A drone's stabilised camera, about 100 g with its motors, hangs from this part, which itself rests on four rubber dampers. Take the pan motor's axis as datum, x to the side, y aft, all in mm.

1. Pan motor, bolted underneath: M1.6 x 3 screws from above at (±5.63, 3.25) and (0, -6.5), into threads 2 deep; wires leave at (0, 6.5); the hollow shaft needs 5 clear at the centre.
2. Dampers: necks 5 in diameter at (±12.5, -15.5) and (±17, 5.5), with grooves for 1.2 of thickness.
3. A 2.6 post on the turning side rises through at radius 11.5, straight ahead. It must swing 23° each way freely and be stopped 1 to 2° later.
4. The body cover leaves 18.5 each side at y -20.5, widening to 23 at y 4.
5. Keep it light. 200,000 a year.

Every interface lies in one plane, so a flat stamping does the job, with all holes pierced in the press. The damper grooves set the thickness at 1.21 mm. That also leaves 1.79 mm of each screw in the motor's 2 mm threads, so none bottoms out. In 5052-H32 aluminium it weighs about 3.6 g; steel of the same thickness would weigh nearly three times as much.

The outline is a six-sided shape 31 mm long and up to 44.6 mm wide, with 3 mm corners. It keeps at least 2.5 mm, two thicknesses, between the damper holes and the edge, so the holes stay round when pierced.

The stop is a straight slot, 4 mm wide and 12.5 mm long, in place of a separate bracket. The post's path bends only about 1 mm over 25°, so a straight slot contains it, and its ends catch the post near 24°. Screw holes are 1.8 mm and the wires get 3 mm.

CAD program (OpenSCAD, mm):

```openscad
// Gimbal plate. The pan motor's axis stands at x = 0, y = -46; z = 0 is the underside, where the motor is bolted.

$fn = 96;

PAN_Y = -46;
GIMBAL_PCD = 13;
PLATE_T = 1.21;
PLATE_PLAN = [[17.5, -66.5], [22.3, -42], [21.5, -35.5]];
PLATE_CORNER_R = 3;
DAMPERS = [[12.5, -61.5], [17, -40.5]];
DAMPER_NECK = 5;
PAN_RANGE = [-23, 23];
OVERRUN = 2;
STOP_POST_R = 11.5;
PAN_SLOT_W = 4;

function polar(r, angle) = [r * cos(angle), r * sin(angle)];

// The points of the right side and their mirror images, in order round the outline.
function both(half) = [
    each half,
    for (i = [len(half) - 1 : -1 : 0]) [-half[i].x, half[i].y]
];

GIMBAL_HOLES = [for (a = [60, 180, 300]) polar(GIMBAL_PCD / 2, a)];
GIMBAL_LEAD = [GIMBAL_PCD / 2, 0];
STATOR_HOLES = [for (at = GIMBAL_HOLES) [1.8, at], [3, GIMBAL_LEAD], [5, [0, 0]]];
PAN_POST = [0, PAN_Y - STOP_POST_R];
PAN_SLOT_END = [polar(STOP_POST_R, PAN_RANGE[1] + OVERRUN).y - 0.6, PAN_POST.y + 0.5];
// Each hole is [diameter, place]; the motor's own x axis runs along the plate's y.
PLATE_HOLES = [
    for (hole = STATOR_HOLES) [hole[0], [hole[1].y, PAN_Y + hole[1].x]],
    for (at = both(DAMPERS)) [DAMPER_NECK, at]
];

module blank() {
    offset(r = PLATE_CORNER_R)
        offset(delta = -PLATE_CORNER_R)
            polygon(both(PLATE_PLAN));
}

module pan_slot() {
    hull()
        for (side = [-1, 1])
            translate([side * PAN_SLOT_END.x, PAN_SLOT_END.y])
                circle(d = PAN_SLOT_W);
}

linear_extrude(height = PLATE_T)
    difference() {
        blank();
        for (hole = PLATE_HOLES)
            translate(hole[1])
                circle(d = hole[0]);
        pan_slot();
    }
```
